Design the strip that finishes the straight middle of a sideboard's worktop. It is glued to the front edge of a 22 mm plywood board; that edge is 686 mm long, and at each end the board turns back by 7.5 degrees, where a further strip carries the same section on. A 1 mm veneer sheet will be laid over board and strip together, then sanded at the front. Below, the drawer pulls reach 23 mm ahead of the board's edge, and the worktop should cover them. People lean on this edge and brush past it. The room is heated and dry. Yearly need: 400.

Hands and hips meet this edge, and plywood can't be moulded without showing its plies, so the strip is solid teak, sawn, moulded with a cutter and glued on.

It is 28 mm wide, which puts the worktop's edge 5 mm beyond the pulls. It is 22 mm thick, like the board. The top edge has an 11 mm bevel at 45 degrees, and 5 mm radii soften the bevel's lower edge and the underside. That leaves 17 mm of flat top for the veneer, so sanding the sheet into the bevel stays well clear of the glued joint.

Each end is mitred at 3.75 degrees, half the turn, so that the neighbouring strip's section meets it line for line. The turn itself is eased to a 150 mm radius, which takes in the last 10 mm of the front face.

CAD program (CadQuery, mm):

```python
"""Worktop front lipping; y = 0 is its front face, and the board's edge lies at y = 28."""

import math

import cadquery as cq

T = 18
HALF = 740  # half the width of the case
CANT = 7.5  # the outer bays angle back
SLOPE = math.tan(math.radians(CANT))
MITRE = math.tan(math.radians(CANT / 2))
SLAB_T, LIP_BEVEL, LIP_R, KINK_R = 22, 11, 5, 150
DEPTH, KINK, FRONT, END, CORNER = 480, 345, 28, 12, 30  # FRONT, END: the lippings' widths


def mould_edge(part):
    """Bevel and round nose on all the edges but the back one."""
    part = part.faces(">Z").edges("not >Y").chamfer(LIP_BEVEL)
    for z in (SLAB_T - LIP_BEVEL, 0):
        part = (
            part.edges()
            .filter(lambda edge: abs(edge.Center().z - z) < 0.01 and edge.Center().y < -0.1)
            .fillet(LIP_R)
        )
    return part


def moulded():
    """The worktop as a whole."""
    tip = HALF + END
    short = DEPTH - (tip - KINK) * SLOPE
    whole = (
        cq.Workplane("XY")
        .polyline([(-tip, 0), (-tip, -short), (-KINK, -DEPTH), (KINK, -DEPTH), (tip, -short), (tip, 0)])
        .close()
        .extrude(SLAB_T)
    )
    whole = whole.edges("|Z").edges(">>Y[1]").fillet(CORNER)
    whole = whole.edges("|Z").edges("<Y").fillet(KINK_R)
    return mould_edge(whole)


def lipping(corners):
    """The length of the moulded front edge that lies within `corners`."""
    within = cq.Workplane("XY").polyline(corners).close().extrude(2 * SLAB_T, both=True)
    return moulded().translate((0, DEPTH, 0)).intersect(within)


right = [(KINK - y * MITRE, y) for y in (-T, FRONT)]

result = lipping(right + [(-x, y) for x, y in reversed(right)])
```
